- The wearing edge of a snow and gravel blade 1,280 mm wide. It must wipe paving without marking it.
- Heights run up the blade's steel face from its foot. The face leans back 5.5°, and paving lies 20 mm below the foot.
- Four M12 bolts pass through the face at 73 mm up, 202.5 and 607.5 mm to each side of the middle.
- A steel bar in front, 60 mm high and centred on the bolts, clamps the edge to the face.
- At least 15 mm of wear must be taken up by letting the edge down. No opening may then show beyond the bar.
- Frost, salt, sharp gravel; steady pushes of 9 kN.
- 200 a year, with no money for a mould.

Rubber wipes paving without scratching it. I use natural rubber belting, 10 mm thick, whose two fabric plies keep the bolts from tearing out. It is cut flat from sheet, so it needs no mould.

The lowest 50 mm curls 33° forward, so the strip meets the ground as a lip. This is set hot over a simple form, with an inside radius of 25 mm, or 2.5 times the thickness. The lip's lowest edge reaches the paving, 20 mm below the steel.

Four upright slots, 13.5 mm wide, give 20 mm of travel. New, the bolts sit at the bottom of the slots; fully let down, at the top. In either place the slots reach at most 26.75 mm from the bolts' line, inside the bar's 30. The strip runs up to 120 mm, which leaves 20 mm of rubber above the slots.

The model, in CadQuery:

```python
"""Scraper. Belting with two fabric plies; its lip is set hot over a form."""

from math import cos, radians, sin, tan
import cadquery as cq

WIDTH = 1280
RUBBER, RUBBER_TOP = 10, 120
LIP_AT, LIP_L, LIP_FOLD, LIP_R = 22, 50, 33, 25  # the lip curls forward, alike from end to end
RESET = 20  # slots behind the bar let the worn strip down so far
BOLT_H, BOLT_PITCH, BOLT_HOLE = 73, 405, 13.5
BOLT_Y = [(i - 1.5) * BOLT_PITCH for i in range(4)]


def walk(start, *legs):
    """Corners of a line of (length, degrees from upright) legs."""
    points = [start]
    for length, angle in legs:
        points.append((points[-1][0] + length * sin(radians(angle)), points[-1][1] + length * cos(radians(angle))))
    return points


# the legs are longer on the back face and shorter on the front by the mitre of the fold
MITRE = RUBBER / 2 * tan(radians(LIP_FOLD / 2))
BACK = walk((0, RUBBER_TOP), (RUBBER_TOP - LIP_AT + MITRE, 180), (LIP_L + MITRE, 180 + LIP_FOLD))
FRONT = walk((-RUBBER, RUBBER_TOP), (RUBBER_TOP - LIP_AT - MITRE, 180), (LIP_L - MITRE, 180 + LIP_FOLD))

sheet = (
    cq.Workplane("XZ")
    .polyline(BACK + FRONT[::-1])
    .close()
    .extrude(WIDTH / 2, both=True)
    .edges(cq.selectors.NearestToPointSelector((FRONT[1][0], 0, FRONT[1][1])))
    .fillet(LIP_R)
    .edges(cq.selectors.NearestToPointSelector((BACK[1][0], 0, BACK[1][1])))
    .fillet(LIP_R + RUBBER)
)

slots = (
    cq.Workplane("YZ")
    .pushPoints([(y, BOLT_H + RESET / 2) for y in BOLT_Y])
    .slot2D(RESET + BOLT_HOLE, BOLT_HOLE, 90)
    .extrude(-RUBBER)
)

result = sheet.cut(slots)
```
